Both ends of a tilting beam run in identical housings, each with two 30216 taper roller bearings (cups 140 mm across and 22 mm wide) set back to back, pressure centres 90 mm apart. Each housing mounts from the beam side in a 166 mm H7 bore with clearance holes for eight M10 screws on a 190 mm circle, the first 22.5° from the horizontal; take that seat as datum. Stop pins leave 229 mm free across on the beam side, where the trunnion's screw heads turn 21.5 mm from the seat. Beyond the rear seat, a wall stands at 103.5 mm. A 95 × 140 × 12 mm lip seal closes each end, and the front housing carries a sensor head on its outer end, on two M5 screws, 26 mm apart and 75 mm below the axis. Each bearing carries up to 28 kN. Requirement: 40 a year.

Two bearings share one load path, so their seats must be in line. I turn the housing from S355 hollow bar and grind both cup seats in one holding, to 140 mm N6.

A rib between them, 124 mm in the bore and 33.5 mm wide, backs both cups. With bearings 28.25 mm wide it puts the pressure centres 33.5 + 2 × 28.25 = 90 mm apart. The seats run on outward at the same diameter, so the seals press into the same bores.

The flange is 216 mm across, inside the stop pins, and 19.5 mm thick, which keeps it 2 mm clear of the turning screw heads. Its eight M10 threads take screws from the far side of the wall.

The body ends 101.5 mm beyond the seat, 2 mm short of the rear wall. It leaves 12 mm round the cups, which also takes the sensor's M5 threads.

The model, in build123d:

```python
"""Bearing housing. z runs outward from the beam, the seat lies at z = 55.5, and -y is down."""

import math
from build123d import *

PITCH = {3: 0.5, 4: 0.7, 5: 0.8, 6: 1, 8: 1.25, 10: 1.5, 12: 1.75, 16: 2}  # ISO metric coarse
TAP_DRILL = {3: 2.5, 4: 3.3, 5: 4.2, 6: 5, 8: 6.8, 10: 8.5, 12: 10.2}
PRESS = 0.02


def mirrored(*points):
    """The points, and their mirror images across x = 0."""
    return [(side * p[0], *p[1:]) for side in (-1, 1) for p in points]


def polar(radius, angle):
    return radius * math.cos(math.radians(angle)), radius * math.sin(math.radians(angle))


def bolt_circle(diameter, count, start=0.0):
    return [polar(diameter / 2, start + 360 * k / count) for k in range(count)]


FACING = 1.5  # taken off each seat of the tilt axis after welding
SEAT_S = 54
BULKHEAD = 25
CUP_D = 140
TAPER = 28.25
CONE = 26
CUP_SEAT = CUP_D - PRESS
RIB_D = 124
SPACER_LENGTH = 38
SLEEVE_LENGTH = 15
CONE_S = (52, 52 + 2 * CONE + SPACER_LENGTH)  # the cones' back faces
RIB_S, NUT_S = (CONE_S[0] + TAPER, CONE_S[1] - TAPER), CONE_S[1] + SLEEVE_LENGTH
HOUSING_D, HOUSING_FLANGE, HOUSING_S, HOUSING_BOLTS = 166, 216, (36, NUT_S), bolt_circle(190, 8, 22.5)
HEAD_SCREWS = mirrored((13, -75))
HOUSING = [(CUP_SEAT / 2, HOUSING_S[0], 1), (HOUSING_FLANGE / 2, HOUSING_S[0], 1), (HOUSING_FLANGE / 2, SEAT_S + FACING, 0.5), (HOUSING_D / 2 - 0.06, SEAT_S + FACING),
           (HOUSING_D / 2 - 0.06, SEAT_S + BULKHEAD), (HOUSING_D / 2 - 1, SEAT_S + BULKHEAD + 4), (HOUSING_D / 2 - 1, HOUSING_S[1], 1), (CUP_SEAT / 2, HOUSING_S[1], 1),
           (CUP_SEAT / 2, RIB_S[1]), (RIB_D / 2, RIB_S[1]), (RIB_D / 2, RIB_S[0]), (CUP_SEAT / 2, RIB_S[0])]
HIGH = (Align.CENTER, Align.CENTER, Align.MAX)


def outline(*points):
    """A closed outline through (x, y), or (x, y, radius) for a rounded corner."""
    with BuildSketch() as sketch:
        with BuildLine():
            Polyline(*[p[:2] for p in points], close=True)
        make_face()
        for p in points:
            if len(p) > 2:
                fillet(sketch.vertices().sort_by_distance((*p[:2], 0))[0], p[2])
    return sketch.sketch


def chamfered(points):
    """A turned outline with each chamfered corner replaced by its two ends."""
    result = []
    for before, p, after in zip([points[-1], *points], points, [*points[1:], points[0]]):
        for other in (before, after) if len(p) > 2 else (p,):
            share = p[2] / math.dist(p[:2], other[:2]) if len(p) > 2 else 0
            result.append((p[0] + (other[0] - p[0]) * share, p[1] + (other[1] - p[1]) * share))
    return result


def turned(points):
    return Plane.XZ * outline(*chamfered(points))


def holes(points, d, depth=None, on=Plane.XY):
    """Holes through the part, or from the plane down to a depth."""
    with Locations(on), Locations(*points):
        if depth:
            Cylinder(d / 2, depth, align=HIGH, mode=Mode.SUBTRACT)
        else:
            Hole(d / 2)


def tapped(points, d, depth, on):
    """Blind threads, drilled three pitches deeper."""
    holes(points, d, depth, on)
    holes(points, TAP_DRILL[d], depth + 3 * PITCH[d], on)


def level(z):
    return Plane.XY.offset(z)


with BuildPart() as part:
    revolve(turned(HOUSING), Axis.Z)
    holes(HOUSING_BOLTS, 10)
    tapped(HEAD_SCREWS, 5, 10, level(HOUSING_S[1]))

result = part.part
```
